An elastic strap runs round an oil can on a trolley and pulls it back against a steel housing. Its two end hooks need a hold on the housing's flat front.

- Front wall: steel, 1.2 thick, 110 wide, upright.
- Hooks: 4 mm wire, bent downward and back under the shelf to a U that is 3.4 open inside, entering from above at 44.4 either side of the wall's middle and 7.5 in front of it.
- Each hook pulls with about 100 N, level, forward and outward at 62° to the straight-ahead direction.
- The hooks are put on and taken off by hand at every refill, so no sharp edges.
- It must not stick out past the wall's sides.
- Rain and oil. One per trolley, 200 a year.

Both hooks enter from above and pull level, so a flat shelf takes the force in its own plane and hardly bends. One plate for both hooks also cancels most of the sideways pull within itself: the two outward parts, 88 N each, oppose each other, and the wall only feels about 94 N forward.

I use 2 mm S355, 106 long and 15 deep, which stays 2 mm inside the wall's edges. The long straight edge is free for welding to the front. The holes are slots 7 mm wide, loose enough for a bent 4 mm hook to turn in, and 4 mm of plate remains in front of them. They are 13 mm long and run inward from the hooks' seats, because a hook can't be hung in a round hole of 7 mm: to get its tip down, it must pass over the plate beside the hole, and its mouth of 3.4 mm is too narrow for those 4 mm, or for the 5.1 mm at the shelf's ends. Through a slot its lower leg, 9.7 mm long, drops level, pointing outward, with over 2 mm to spare. The strap then draws the hook some 6 mm outward to its seat and keeps it there. Even if the 5.1 mm at the shelf's end held a hook alone, 88 N on a lever of 5 mm would bend it with 51 MPa, and 47 N forward would add 5: under 60 MPa, against a yield of 355. The front corners are rounded to 6 mm, and the piece is tumbled after laser cutting, as fingers come here at every refill. It is coated with the housing.

The part in FreeCAD (millimetres):

```python
"""Strap eye. A shelf on the tower's front for the strap's hooks."""

from math import radians, tan
import FreeCAD as App
import Part
from FreeCAD import Vector

SIDES = (-1, 1)  # outer, inner
DECK_T = 2
TOWER_X = -158
CAN_X = 41
CAN_L = 338
CAN_W = 196
CAN_CORNER = 32
STRAP_D, STRAP_RUN_OUT = 12, 62
EYE_L = 106
EYE_W = 15
EYE_SLOT_L, EYE_SLOT_W = 13, 7  # a hook's lower leg, 9.7 long, drops through level
STRAP_CORNER = CAN_CORNER - CAN_L / 2 - (CAN_CORNER + STRAP_D / 2) * tan(radians(STRAP_RUN_OUT / 2))
HOOK_X = TOWER_X + EYE_W / 2 - CAN_X
HOOK_Y = (CAN_W + STRAP_D) / 2 - (STRAP_CORNER - HOOK_X) * tan(radians(STRAP_RUN_OUT))


def slot(x, y):
    """A slot's cutter, centred on (x, y) and long in y."""
    r = EYE_SLOT_W / 2
    h = EYE_SLOT_L / 2 - r
    a, b = Vector(x + r, y - h, 0), Vector(x + r, y + h, 0)
    c, d = Vector(x - r, y + h, 0), Vector(x - r, y - h, 0)
    wire = Part.Wire([
        Part.LineSegment(a, b).toShape(),
        Part.Arc(b, Vector(x, y + h + r, 0), c).toShape(),
        Part.LineSegment(c, d).toShape(),
        Part.Arc(d, Vector(x, y - h - r, 0), a).toShape(),
    ])
    return Part.Face(wire).extrude(Vector(0, 0, DECK_T))


eye = Part.makeBox(EYE_W, EYE_L, DECK_T, Vector(0, -EYE_L / 2, 0))
corners = [e for e in eye.Edges if abs(e.CenterOfMass.x - EYE_W) < 1e-6 and abs(e.Length - DECK_T) < 1e-6]
eye = eye.makeFillet(6, corners)
for side in SIDES:
    eye = eye.cut(slot(EYE_W / 2, side * (HOOK_Y - (EYE_SLOT_L - EYE_SLOT_W) / 2)))  # the outer end is the hook's seat

result = eye
Part.show(result)
```
